The docking stage of a load port is open underneath, and we want it shut against fingers and falling particles. 80 a year, in a cleanroom.

Measure from the port's centreline and forward from its mounting plane.

- A skirt surrounds the stage: inside faces 230.5 each side and 493.5 forward, front corners 48.5 inside radius.
- Four spacers hang down with M5 threads, 200 each side, at 120 and 420 forward. Their ends are level; call that height zero.
- Below, a lower cover joins on: 1.5 sheet, outer faces 171.5 each side and 200 forward, top edge 4 below zero.
- Two uprights, 60 square, stand from 170 to 230 each side and from 15 to 75 forward. Brackets 10 thick, from 160 to 170 each side, run forward from them and down into the cover. At height zero they end 197.4 forward; farther forward they stay above it.

The plate goes in from the front, after the brackets. It carries only itself.

With no load but its own weight, about 1.8 kg on four screws, this is a flat 1.5 mm sheet of 304, laser-cut. It needs no bend and no coating.

The outside follows the skirt with 0.5 mm to spare: 460 wide, front edge at 493, corners 48. That is too narrow for a finger, yet the two don't touch.

The middle is a notch, 171 each side and 198 deep from the mounting plane, open at the back. The open side lets the sheet slide in from the front round the brackets, with 1 mm beside them and 0.6 before them. The sheet's rear edge stops 1 mm before the uprights.

Its underside lies 2.5 above the cover's rim, and the notch's edge reaches over that rim, by 0.5 at the sides, so nothing falls straight down between the two. The level slit of 2.5 that remains is too narrow for a finger. Fine dust can still drop through the slits at the skirt and the uprights, about 750 mm² in all or 0.5% of the sheet's area. Four 5.5 holes take the M5 screws.

The part in CadQuery (millimetres):

```python
"""Stage floor. Shuts the stage from below, between the skirt, the lower cover and the uprights.

x is measured from the port's centreline and y from its mounting plane; forward is -y. z points up, and the spacers' ends are at z = 739.
"""

import cadquery as cq

CLEAR = {2.5: 2.9, 3: 3.4, 4: 4.5, 5: 5.5, 6: 6.6, 8: 9, 10: 11, 12: 13, 16: 17}
SKIN = 1.5
PORT_T = 15
UPRIGHT = 60
CHEEK_X = (160, 170)
COVER_FRONT = -200
STAGE_HALF = 232
STAGE_FRONT = -495
STAGE_R = 50
STAGE_DECK_Z = (789, 799)
STAGE_FLOOR_POSTS, STAGE_FLOOR_DROP = [(-200, -420), (-200, -120), (200, -420), (200, -120)], 50

STAGE_FLOOR_Z = (STAGE_DECK_Z[0] - STAGE_FLOOR_DROP - SKIN, STAGE_DECK_Z[0] - STAGE_FLOOR_DROP)

back, inner, mouth = -PORT_T - UPRIGHT - 1, CHEEK_X[1] + 1, COVER_FRONT + 2
inset = SKIN + 0.5
half, front, r = STAGE_HALF - inset, STAGE_FRONT + inset, STAGE_R - inset

opening = (
    cq.Workplane("XY", origin=(0, mouth, STAGE_FLOOR_Z[0]))
    .box(2 * inner, back - mouth, SKIN, centered=(True, False, False))
    .edges("|Z and <Y")
    .fillet(2)
)

result = (
    cq.Workplane("XY", origin=(0, front, STAGE_FLOOR_Z[0]))
    .box(2 * half, back - front, SKIN, centered=(True, False, False))
    .edges("|Z and <Y")
    .fillet(r)
    .cut(opening)
    .faces(">Z")
    .workplane(origin=(0, 0, STAGE_FLOOR_Z[1]))
    .pushPoints(STAGE_FLOOR_POSTS)
    .hole(CLEAR[5])
)
```
